In a drone's outrunner motor, 22 magnets spin round the wound core. This ring holds them and closes their magnetic circuit. Heights are from the motor's foot, in mm.

- Magnet set: 43.56 outside diameter, from z = 7 to 22. Each magnet is about 5 wide and puts some 0.9 T into the gap. The set is bonded in.
- Aluminium bell above: a spigot of 44.57 diameter from z = 22.1 up to a shoulder at 23.5. The shoulder is 46.2 across, and nothing may stand out past it.
- Motor's foot below: its rim reaches z = 2.

The rotor turns at up to 7,100 rpm and passes 0.48 N m to the bell. It is open to damp air. Annual need: 12,000.

To carry flux the ring must be steel. Mild steel S235 does it, turned from seamless tube so that little is cut away, then blackened against damp.

The bore is 43.6 mm, which leaves 0.02 mm a side for the magnets' adhesive. The outside is flush with the bell at 46.2 mm, so the wall is 1.3 mm. Half of each magnet's flux passes through it: 0.9 T × 2.5/1.3 = 1.7 T, about as much as this steel takes well.

A step in the top, 44.6 mm across and 1.7 mm deep, centres the ring on the bell's spigot with 0.3 mm left below it. The step thins the wall to 0.8 mm, but only from z = 21.8, where the magnets have 0.2 mm to go.

The ring starts at z = 6, 1 mm below the magnets and 4 mm above the foot's rim.

The model, in FreeCAD:

```python
"""Flux ring."""

import FreeCAD as App
import Part
from FreeCAD import Vector

MOTOR_D = 46.2
RING_FROM = 6
RING_TO = 23.5
RING_BORE, RING_SEAT, RING_SEAT_DEPTH = 43.6, 44.6, 1.7  # behind the magnets, and on the bell's spigot

ring = Part.makeCylinder(MOTOR_D / 2, RING_TO - RING_FROM, Vector(0, 0, RING_FROM))
bore = Part.makeCylinder(RING_BORE / 2, RING_TO - RING_FROM + 2, Vector(0, 0, RING_FROM - 1))
seat = Part.makeCylinder(RING_SEAT / 2, RING_SEAT_DEPTH + 1, Vector(0, 0, RING_TO - RING_SEAT_DEPTH))
ring = ring.cut(bore).cut(seat)

result = ring
Part.show(result)
```
